- Stiffens the 6 mm steel side wall of a small tracked vehicle's hull, beside the M12 bolts that carry a track unit.
- Datum: the corner where the wall's inner face meets the floor's upper face.
- The underside of the deck rim is 236.3 mm above the floor. The part links floor and rim along the wall.
- A weld bead runs along the corner between wall and floor.
- The battery's side is 29 mm from the wall.
- Load: a tipping moment of 200 N m enters the wall at the bolts, the lowest of them 74 mm above the floor.
- Inside a closed, painted steel hull.
- 150 a year.

The wall needs depth, and there are 29 mm before the battery. A flat on edge gives the most depth for its weight, so I use 8 mm S235, 20 mm deep, which leaves 9 mm of air. It is laser cut and welded to the wall.

The moment in the wall peaks at 200 × (236 − 74) / 236 = 137 N m. A 100 mm strip of bare wall would see 230 MPa. With the rib its section modulus rises from 0.6 to 1.4 cm³, and the rib's free edge sees about 98 MPa, against a yield of 235 MPa.

The rib runs the full 236.3 mm, so that floor and rim support its ends. Its foot is cut off at 10 × 10 mm to pass over the corner's weld. It has no holes or bends.

CAD program (CadQuery, mm):

```python
"""Side rib. y = 0 is the wall's inner face, and y runs into the hull; z points up, and the floor's upper face lies at z = 188."""

import cadquery as cq

SHELL_T = 4
BELLY_Z = 184
FLOOR_Z = BELLY_Z + SHELL_T
DECK_Z = 440
LID_T = 6
GASKET_SET = 1.7
RIM_T = 8
RIM_Z = DECK_Z - LID_T - GASKET_SET
WALL_Z = RIM_Z - RIM_T
RIB_W = 20
RIB_T = 8

floor = FLOOR_Z

result = (
    cq.Workplane("YZ")
    .polyline([(0, floor + 10), (10, floor), (RIB_W, floor), (RIB_W, WALL_Z), (0, WALL_Z)])
    .close()
    .extrude(RIB_T / 2, both=True)
)
```
